The two-pole induction motor of a vacuum pump needs the conductor cage of its rotor: bars through a laminated core, joined at both ends.

- Datum: the core's end face nearer the pump, z = 0, on the shaft's axis. The core reaches to z = 100 mm and is 70.2 mm across.
- It has 18 closed, pear-shaped slots. Their round ends are 6.2 mm wide at 31.3 mm radius and 3.2 mm wide at 22.7 mm radius.
- The rotor turns in a can of 71 mm bore. Free length is from z = -35 to z = 115.5 mm.
- Leave the shaft's fittings free: 32 mm across at the pump end, 33 mm at the other.
- Torque 7.2 N m at about 2,800 rpm on 50 Hz, with peaks of 18 N m. On 60 Hz it runs at up to 3,480 rpm.
- 1,500 a year.

Bars and end rings are cast in one piece through the core, so there are no joints to add resistance. Gravity die casting in A356 fills the slots, but this alloy conducts only about 40% as well as copper. The end rings have to make up for that.

With 18 bars and two poles, a ring carries 1 / (2 sin 10°) = 2.9 times the current of a bar. Each ring is 13 mm thick and on average 16.5 mm wide, or 215 mm², against about 60 mm² for a bar. That is 3.6 times the section, so the rings are loaded less than the bars.

The rings reach from 17.5 to 34.5 mm radius. They cover the slots' full depth, stay inside the core's outline and clear the 33 mm fitting by 1 mm all round. Both flanks lean 0.5 mm over the thickness, so that the die releases them.

Force is small: 18 N m / (18 x 27 mm) = 37 N on each bar, spread along its slot.

The part in CadQuery (millimetres):

```python
"""Motor rotor cage."""

import math
import cadquery as cq

BOTH = (-1, 1)
STACK_L = 100
BARS = 18
END_RING_R = (17.5, 34.5)
END_RING_T = 13
BAR_ENDS = ((31.3, 6.2), (22.7, 3.2))  # a bar's round ends, as radius and width; the teeth between the bars are parallel


def turned(*points):
    """A profile of (radius, z) revolved about z."""
    return cq.Workplane("XZ").polyline(points).close().revolve(360, (0, 0, 0), (0, 1, 0))


def slot_bars(ends, count, length):
    """Pear-shaped bars round the axis; each end is a radius and a width."""
    (outer, wide), (inner, narrow) = ends
    lean = math.asin((wide - narrow) / 2 / (outer - inner))
    flanks = [
        [(r - d / 2 * math.sin(lean), side * d / 2 * math.cos(lean)) for r, d in ends]
        for side in BOTH
    ]
    (outer_low, inner_low), (outer_high, inner_high) = flanks
    bar = (
        cq.Workplane("XY")
        .moveTo(*inner_low)
        .lineTo(*outer_low)
        .threePointArc((outer + wide / 2, 0), outer_high)
        .lineTo(*inner_high)
        .threePointArc((inner - narrow / 2, 0), inner_low)
        .close()
        .extrude(length)
        .val()
    )
    return cq.Workplane("XY").polarArray(0, 0, 360, count).eachpoint(lambda loc: bar.moved(loc))


inner, outer = END_RING_R
lower_ring, upper_ring = [
    turned((inner, z), (outer, z), (outer - 0.5, z + END_RING_T * way), (inner + 0.5, z + END_RING_T * way))
    for z, way in ((0, -1), (STACK_L, 1))
]

result = lower_ring.union(slot_bars(BAR_ENDS, BARS, STACK_L)).union(upper_ring)
```
